A rod pushed along the back of the thumb curls it. This part is the soft link between hand and thumb tip that keeps the rod in place.

- The rod runs 21 mm above the thumb's joints, in eyelets with a 6 mm waist, 2.4 mm long.
- Root: a clip squeezes the part onto a steel plate, which is sewn down 6 and 27 mm behind the first eyelet. This part covers the stitches. The clamped face lies 10 mm below the rod, and two 4.6 mm bosses pass through, 10 and 17 mm behind the first eyelet.
- Thumb tip: about 70 mm ahead of the first eyelet on a straight thumb, 21.5 mm wide and 19.5 mm high. The part is worn 12 mm drawn out, so that the thumb can also bend back.
- The rod ends in a polycarbonate tip, with a keel and a plate beneath its foot to be held in this part. It pushes with 25 N.
- Curl: 180°.
- Skin contact; 150 a year.

The part must lengthen a great deal, yet stay soft on the skin. I mould it in one piece from TPE of 50 Shore A, in a grade that bonds to polycarbonate, directly round the polycarbonate tip's keel and plate, so the two fuse and need no glue.

Six ribs at 5.5 mm pitch carry the eyelets. Below them the 1.4 mm sole lies in folds with 2 mm flanks, and each fold pays out about 7 mm. At 180° the sole must grow by roughly 12 + 3.14 × 11.3 = 47 mm. The folds give 41, and the rest is about 9 % of stretch.

Relaxed, the part ends 58.5 mm ahead of the first rib, 12 mm short of the thumb's tip. The thimble is 24 mm across, with an oval bore of 21.5 × 19.5 mm and thin flanks that give way to thicker thumbs. It is open underneath near its mouth, where the last joint bends.

The root pad has holes for the clip's bosses, and a 0.8 mm flap runs on behind it.

The part in CadQuery (millimetres):

```python
"""Thumb guide."""

import math
import cadquery as cq

RIB_PITCH, RIB_T, RIB_W, SOLE_W, SOLE_T = 5.5, 2.4, 9.6, 18, 1.4
ROOT_DROP, SOLE_DROP, JOINT_DROP = 10, 12.75, 21  # from the rod down to the root pad, to the sole's underside, and to the wearer's joints
FOLD_R = RIB_PITCH / 4  # to the middle of the sole
EYELET_WAIST = 6
ROOT_L = 22
ROOT_T = 1
ROOT_SQUEEZE = 0.25
ROOT_FLAP_T = 0.8
TAB_L = 31
CLIP_SCREWS = (10, 17)
THIMBLE_L = 42
THIMBLE_CROWN, THIMBLE_ROOF = 10.8, 14  # from the rod down to a thimble's back, and to the nail under it
THUMB_D, THUMB_WIDTH, THUMB_HEIGHT, THUMB_SHORT, THUMB_MOUTH = 24, 21.5, 19.5, 11, 6
TIP_Y = -2.7
TIP_L = 28
TIP_W = 9
ANCHOR_GAP, ANCHOR_T, ANCHOR_KEEL, TIP_BED, TIP_DRAFT = 1.7, 1.2, 1.6, 0.2, 1
THUMB_RIBS = 6
DEEP_FLANK = 2


def block(width, ys, zs):
    """A box centred across x."""
    return cq.Workplane("XY", origin=(0, ys[0], zs[0])).box(
        width, ys[1] - ys[0], zs[1] - zs[0], centered=(True, False, False)
    )


def tip_foot(extra, start):
    half, end = TIP_W / 2 + extra, TIP_Y - TIP_L + THUMB_SHORT - extra
    return (
        cq.Sketch()
        .polygon([(-half, start), (-half, end), (half, end), (half, start), (-half, start)])
        .vertices("<Y")
        .fillet(half - 0.2)
    )


def tip_plate(extra, low, high):
    """A layer of the tip, with draft to both sides."""
    draft = TIP_W * math.tan(math.radians(TIP_DRAFT))
    foot = cq.Workplane("XY").placeSketch(tip_foot(extra, TIP_Y)).extrude(-THIMBLE_ROOF)
    return (
        cq.Workplane("XZ")
        .polyline([
            (0, low), (TIP_W, low + draft), (TIP_W, high - draft),
            (0, high), (-TIP_W, high - draft), (-TIP_W, low + draft),
        ])
        .close()
        .extrude(TIP_L + 1 - TIP_Y)
        .intersect(foot)
    )


def tip_anchor():
    """The tip's foot, with the keel and the plate that lie in the thimble's back."""
    top = -ROOT_DROP - ANCHOR_GAP
    return (
        cq.Workplane("XY", origin=(0, 0, -ROOT_DROP))
        .placeSketch(tip_foot(0, TIP_Y))
        .extrude(2)
        .faces(">Z")
        .edges("not >Y")
        .fillet(0.9)
        .union(tip_plate(0, -ROOT_DROP - TIP_BED, -ROOT_DROP + TIP_BED))
        .union(tip_plate(-0.5, top - ANCHOR_T, top))
        .union(block(ANCHOR_KEEL, (TIP_Y - TIP_L + THUMB_SHORT + 2, TIP_Y), (top - TIP_BED, -ROOT_DROP)))
    )


def finger_form(d, tip, start):
    """A round-ended finger along -y."""
    r = d / 2
    return (
        cq.Workplane("YZ")
        .moveTo(tip, 0)
        .threePointArc((tip + r - r * math.sqrt(0.5), -r * math.sqrt(0.5)), (tip + r, -r))
        .lineTo(start, -r)
        .lineTo(start, 0)
        .close()
        .revolve(360, (0, 0, 0), (1, 0, 0))
    )


def finger_room(start):
    """The oval bore of a thimble."""
    form = finger_form(THUMB_WIDTH, THUMB_SHORT - THIMBLE_L + (THUMB_D - THUMB_WIDTH) / 2, start)
    squash = cq.Matrix([[1, 0, 0, 0], [0, 1, 0, 0], [0, 0, THUMB_HEIGHT / THUMB_WIDTH, 0]])
    oval = form.val().transformGeometry(squash)
    return cq.Workplane(obj=oval).translate((0, 0, -THIMBLE_ROOF - THUMB_HEIGHT / 2))


CLIP_BOSS_D = 4.6
CREST_R, SLIT_R = FOLD_R + SOLE_T / 2, FOLD_R - SOLE_T / 2


def thimble():
    cap = finger_form(THUMB_D, THUMB_SHORT - THIMBLE_L, -SLIT_R).translate((0, 0, -THIMBLE_CROWN - THUMB_D / 2))
    # flat land for the tip
    land = cq.Workplane("XY", origin=(0, 0, -ROOT_DROP)).placeSketch(tip_foot(0.8, -SLIT_R)).extrude(-5)
    # the sole ends on this shoulder
    shoulder = block(SOLE_W, (-SLIT_R - RIB_T, -SLIT_R), (-JOINT_DROP, -ROOT_DROP)).edges("|Y").fillet(1)
    # open under the last joint
    mouth = (
        cq.Workplane("YZ", origin=(-THUMB_D, 0, 0))
        .polyline([(1, -16), (3 - THUMB_MOUTH, -16), (-THUMB_MOUTH - 2, -36), (1, -36)])
        .close()
        .extrude(2 * THUMB_D)
        .edges("|X and >Z")
        .edges("<Y")
        .fillet(4)
    )
    return cap.union(land).union(shoulder).cut(mouth).cut(finger_room(1))


def guide_rib(foot):
    return (
        cq.Workplane("XZ", origin=(0, RIB_T / 2, 0))
        .moveTo(RIB_W / 2 + 2, foot)
        .lineTo(RIB_W / 2, foot + 3)
        .lineTo(RIB_W / 2, 0)
        .threePointArc((0, RIB_W / 2), (-RIB_W / 2, 0))
        .lineTo(-RIB_W / 2, foot + 3)
        .lineTo(-RIB_W / 2 - 2, foot)
        .close()
        .extrude(RIB_T)
        .edges("|Y")
        .edges(">>Z[1]")
        .fillet(3)
        .faces("|Y")
        .edges("not <Z")
        .fillet(0.6)
        .faces("<Y")
        .workplane(origin=(0, 0, 0))
        .hole(EYELET_WAIST)
    )


def guide_sole(ribs, trough, crest):
    """The sole: a crest under each rib, and a trough between two."""
    sole = cq.Workplane("YZ").moveTo(ribs[0] - CREST_R, trough)
    for y in ribs:
        sole = (
            sole.lineTo(y - CREST_R, crest)
            .threePointArc((y, crest + CREST_R), (y + CREST_R, crest))
            .lineTo(y + CREST_R, trough)
        )
        if y != ribs[-1]:
            sole = sole.threePointArc((y + RIB_PITCH / 2, trough - SLIT_R), (y + RIB_PITCH - CREST_R, trough))
    sole = sole.lineTo(ribs[-1] + SLIT_R, trough)
    for y in ribs[::-1]:
        sole = (
            sole.lineTo(y + SLIT_R, crest)
            .threePointArc((y, crest + SLIT_R), (y - SLIT_R, crest))
            .lineTo(y - SLIT_R, trough)
        )
        if y != ribs[0]:
            sole = sole.threePointArc((y - RIB_PITCH / 2, trough - CREST_R), (y - RIB_PITCH + SLIT_R, trough))
    return sole.close().extrude(SOLE_W / 2, both=True)


def guide_blank():
    """A guide in the frame of its last rib, before the tip's room is taken out."""
    root, under, trough = (THUMB_RIBS - 1) * RIB_PITCH, -ROOT_DROP - ROOT_T, CREST_R - SOLE_DROP
    crest, ribs = trough + DEEP_FLANK, [n * RIB_PITCH for n in range(THUMB_RIBS)]
    blank = guide_sole(ribs, trough, crest)
    rib = guide_rib(crest + FOLD_R)
    for y in ribs:
        blank = blank.union(rib.translate((0, y, 0)))
    # the root pad's thin flap covers the plate's stitches
    flap = (
        block(SOLE_W, (root + SLIT_R, root + TAB_L), (under, under + ROOT_FLAP_T))
        .edges("|Z and >Y")
        .fillet(2)
    )
    # the clip squeezes this part
    pad = block(SOLE_W, (root + SLIT_R, root + ROOT_L), (under, ROOT_SQUEEZE - ROOT_DROP))
    screws = (
        cq.Workplane("XY", origin=(0, root, under))
        .pushPoints([(0, y) for y in CLIP_SCREWS])
        .circle(CLIP_BOSS_D / 2)
        .extrude(2 * ROOT_T)
    )
    return blank.union(flap).union(pad).cut(screws).union(thimble())


result = guide_blank().cut(tip_anchor())
```
